This plate ties the turning stand of a small desktop solar tracker to its base. All positions are in mm from the pan axis.
- Below: a flat base with M3 threads at (−18.5, ±19.5) and (14.5, ±21.5). It has openings of 13 × 61 centred at (3.5, 0) and 39 × 20 centred at (−1, 0).
- Above: four hexagon standoffs, 5.5 across flats, at (−16.5, ±6.5) and (5.5, ±15). M3 screws enter them from below, and their heads hang in the base's openings.
- Through the middle: a motor body, 22.8 × 12.4, centred at (5.3, 0). Its flat lead leaves the end at x = −6.1, just above the plate.
- Room: a circuit board begins at x = −27.5; the base ends at x = 31.5 and y = ±40.
- Load: 0.18 N m about the pan axis when the motor stalls.
- Indoor use; 1,000 needed yearly.

The load is small: 0.18 N m shared by four base screws more than 25 mm from the axis is under 2 N each. Stiffness in the hand and flat seats matter more, so I use 2 mm aluminium 5052, laser cut, with no bends or threads.

All eight holes are 3.4 mm, loose enough for M3 screws to find threads that were drilled separately. A 29 × 19 mm window lets the motor through. It leaves 3.3 mm at each side and 4.9 mm at the lead's end, where the wires need room to turn. Each standoff still has its whole hexagon on metal.

The outline, 47 × 54 mm, follows the screws and keeps at least 3 mm of metal outside every hole. It stops 4 mm short of the circuit board. Its corners are rounded to 1 mm, because pupils handle it.

The model, in CadQuery:

```python
"""Lower plate."""

import cadquery as cq

SHEET = 2
M3_LOOSE = 3.4
LOWER_EDGE = [(-23.5, 22.5), (-22, 24.5), (-10, 24.5), (-7.5, 27), (17.5, 27), (19, 23), (23.5, 21.5), (23.5, 11), (21.5, 8.5)]
LOWER_WINDOW_X, LOWER_WINDOW = 3.5, (29, 19)
FOOT_HOLES = [(x, s * y) for x, y in ((-18.5, 19.5), (14.5, 21.5)) for s in (-1, 1)]
STANDOFFS = [(x, s * y) for x, y in ((-16.5, 6.5), (5.5, 15)) for s in (-1, 1)]


def mirrored(half, sx, sy):
    return half + [(sx * x, sy * y) for x, y in reversed(half)]


window = (
    cq.Workplane("XY")
    .box(*LOWER_WINDOW, SHEET, centered=(True, True, False))
    .edges("|Z")
    .fillet(1.5)
    .translate((LOWER_WINDOW_X, 0, 0))
)

plate = (
    cq.Workplane("XY")
    .polyline(mirrored(LOWER_EDGE, 1, -1))
    .close()
    .extrude(SHEET)
    .edges("|Z")
    .fillet(1)
    .cut(window)
    .faces(">Z")
    .workplane(origin=(0, 0, 0))
    .pushPoints(FOOT_HOLES + STANDOFFS)
    .hole(M3_LOOSE)
)

result = plate
```
